Design the piece on which a van's leaf spring rests on its rear axle.

- Datum: centre of the spring's footprint; x along the van, y across it, z up from the axle's top face.
- Below: a 70 mm square axle tube running along y, with its flat top at z 0. The seat stays on it for good.
- Above: a leaf pack 48 mm wide, running along x, with its underside at z 15. A round bolt head, 15 mm across and 10 mm deep, projects from it at the centre and must locate the axle.
- Four M12 bolts come down from a clamp over the leaves at x ±52, y ±36. They reach 14 mm below the leaves. They are tightened from above, with nothing held below.
- Load: 7.8 kN down, threefold in bumps; braking torque up to 2.1 kN m about y.
- Road spray and salt.
- 4,000 a year.

The bolts are tightened from above with nothing held below, so the seat itself must hold the threads. S355 plate of 15 mm fills the height under the leaves and gives the M12 bolts 14 mm of thread, more than their own diameter.

Braking torque pulls on one pair of bolts: 2.1 kN m / 104 mm = 20 kN. Those bolts sit 17 mm outside the axle tube, so the overhang bends with 0.34 kN m. Across the 108 mm width that is 84 MPa.

A 15.5 mm hole in the middle takes the leaves' bolt head, so the axle is located by shape and not by friction alone. The hole goes right through, which is simpler than a pocket, and the tube closes it below.

The blank is 140 × 108 mm with 10 mm corners. It is laser cut flat, and the four holes are tapped.

The part in OpenSCAD (millimetres):

```openscad
// Spring seat.

$fn = 96;

SEAT_LENGTH = 140;
SEAT_WIDTH = 108;
SEAT_THICK = 15;
CORNER_RADIUS = 10;
CLAMP_BOLTS = [for (y = [-36, 36], x = [-52, 52]) [x, y]];
CLAMP_HOLE = 12;
CENTRE_BOLT = 15;

module spring_seat() {
    linear_extrude(SEAT_THICK)
        difference() {
            offset(r = CORNER_RADIUS)
                square([SEAT_LENGTH - 2 * CORNER_RADIUS, SEAT_WIDTH - 2 * CORNER_RADIUS], center = true);
            for (p = CLAMP_BOLTS)
                translate(p)
                    circle(d = CLAMP_HOLE);
            circle(d = CENTRE_BOLT + 0.5);
        }
}

spring_seat();
```
